Between the steel core of a 200 V servo motor and its coils, each end of the core needs an insulator; that makes 6,000 a year. The core's end face is the datum. It has twelve teeth 6 mm wide, the first at 15°, with shoes that start 21.5 mm from the axis and slots 31.5 mm deep in radius. Film liners stand 2.6 mm out of the slots, and 2.5 mm of creepage is required. Coils of 0.63 mm wire are wound tightly over each tooth and build up 4 mm. A 42 mm rotor turns inside, and the housing's bore is 70 mm. The core has 2 mm holes at 33.3 mm radius on the diagonals. While the core slides in, a 3 mm pin passes 9 mm off the centre line with its tip 33 mm out from the axis; seen from the other end it is on the opposite side.

The shape follows twelve teeth and has to insulate beside a hot winding, so I mould it in flame-retardant PA6 with 30 % glass.

The plate is 3 mm thick. Along the teeth it backs the liners squarely for 2 mm; the last 0.6 mm stands at the rounded edge, where tight wire can lean the film over by 0.2 mm before the plate stops it. The path along the film stays 2.6 mm, so the 2.5 mm of creepage holds. Over each tooth its edges are rounded to 1 mm, because a sharp corner would cut the enamel. Walls on the tooth shoes and behind the coils rise to 7 mm, level with the 4 mm of winding, and keep the wire off rotor and housing.

The outside is 69 mm, which clears the 70 mm bore, and the inside 43.4 mm. Four 1.7 mm pegs drop into the core's holes. Notches on both sides of the centre line make room for the pin, and one mould serves both ends. The pegs let the insulator sit 0.15 mm off, so a notch 3.1 mm wide, with 0.05 mm at the pin's side, could catch on the pin by 0.1 mm. Each notch is therefore 3.6 mm wide, with its floor 32.6 mm out. That leaves 0.3 mm at the pin's side and 0.4 mm at its tip, so the pin still passes when the insulator sits off. The walls have 1° of draft.

The part in build123d (millimetres):

```python
"""End insulator. Carries the core's outline on past the liners' cuffs, with round edges under the wire; its walls keep the coils off the rotor and the frame."""

import math
from build123d import *

DRAFT = 1
FRAME_W = 78
PIN_Z = 9
PIN_D = 3
PIN_L = 6
PIN_SIDE_GAP, PIN_TIP_GAP = 0.3, 0.4  # the pegs let the insulator sit 0.15 off
PIN_NOTCH_R = 0.4
TEETH = 12
STATOR_BORE = 43
TOOTH_W, TOOTH_ROOT, TOOTH_NECK, TOOTH_TIP, SLOT_MOUTH, PEG_R, PEG_D, PEG_L = 6, 31.5, 23.4, 22.2, 2.2, 33.3, 2, 2
LINER_T = 0.25
BOBBIN_T = 3
BOBBIN_EDGE = 1
BOBBIN_H = 7
BOBBIN_D = 69
BOBBIN_BORE = 43.4
BOBBIN_WALL = 1.3
PEG_PLAY = 0.3
HALF_SLOT = 180 / TEETH
COIL_IN = TOOTH_NECK + 2 * LINER_T
COIL_CORE = TOOTH_W + 2 * LINER_T


def tan(angle):
    return math.tan(math.radians(angle))


def polar(r, angle):
    return r * math.cos(math.radians(angle)), r * math.sin(math.radians(angle))


def turned(point, angle):
    x, y = point
    return polar(math.hypot(x, y), math.degrees(math.atan2(y, x)) + angle)


TOOTH_ANGLES = [HALF_SLOT * (2 * k + 1) for k in range(TEETH)]
PEGS = [polar(PEG_R, a) for a in TOOTH_ANGLES[1::3]]


def circles(d, places, z=0):
    with BuildSketch(Plane.XY.offset(z)) as faces:
        with Locations(*places):
            Circle(d / 2)
    return faces.sketch


def slot_side(inset=0.0):
    """Half a slot about +X, from the tooth's tip to the slot's bottom corner; inset gives the inside of the liner."""
    root, flank = TOOTH_ROOT - inset, -TOOTH_W / 2 - inset
    tip = TOOTH_TIP * tan(HALF_SLOT) - SLOT_MOUTH / 2 / math.cos(math.radians(HALF_SLOT))
    points = [(TOOTH_TIP + 1.2 * inset, -tip), (TOOTH_NECK + 0.5 * inset, flank), (root, flank), (root, -root * tan(HALF_SLOT))]
    return [turned(p, HALF_SLOT) for p in points]


def mirrored(points):
    return [(x, -y) for x, y in points[::-1]]


SLOT = [(STATOR_BORE / 2 - 1, SLOT_MOUTH / 2), *slot_side()]
SLOT = (SLOT + mirrored(SLOT)[1:])[::-1]
PIN_NOTCH_X, PIN_NOTCH_W = FRAME_W / 2 - PIN_L - PIN_TIP_GAP, PIN_D + 2 * PIN_SIDE_GAP


def core_outline(d, bore, notches):
    """Yoke and teeth; a notch in the rim, behind a tooth, slides over the frame's pin."""
    with BuildSketch() as outline:
        Circle(d / 2)
        Circle(bore / 2, mode=Mode.SUBTRACT)
        with PolarLocations(0, TEETH):
            Polygon(*SLOT, align=None, mode=Mode.SUBTRACT)
        with Locations(*[(PIN_NOTCH_X, across) for across in notches]):
            RectangleRounded(PIN_L, PIN_NOTCH_W, PIN_NOTCH_R, align=(Align.MIN, Align.CENTER), mode=Mode.SUBTRACT)
    return outline.sketch


def insulator_walls(outline):
    """One on each tooth's shoe, and one behind each coil."""
    with BuildSketch(Plane.XY.offset(BOBBIN_T)) as walls:
        RegularPolygon(TOOTH_NECK, TEETH, major_radius=False)
        with PolarLocations(TOOTH_ROOT + BOBBIN_WALL / 2, TEETH, HALF_SLOT):
            Rectangle(BOBBIN_WALL, 2 * TOOTH_W)
        add(outline, mode=Mode.INTERSECT)
    return walls.sketch


outline = core_outline(BOBBIN_D, BOBBIN_BORE, [PIN_Z, -PIN_Z])
with BuildPart() as insulator:
    extrude(outline, BOBBIN_T)
    with BuildSketch(*[Plane.YZ.rotated((0, 0, a)).offset(COIL_IN - LINER_T) for a in TOOTH_ANGLES]):
        with Locations((0, BOBBIN_T)):
            Rectangle(COIL_CORE, 2 * BOBBIN_EDGE)
        RectangleRounded(TOOTH_W, 2 * BOBBIN_T, BOBBIN_EDGE, mode=Mode.SUBTRACT)
    extrude(amount=TOOTH_ROOT - COIL_IN + LINER_T, mode=Mode.SUBTRACT)
    extrude(insulator_walls(outline), BOBBIN_H - BOBBIN_T, dir=(0, 0, 1), taper=DRAFT)
    extrude(circles(PEG_D - PEG_PLAY, PEGS), -PEG_L)

result = insulator.part
```
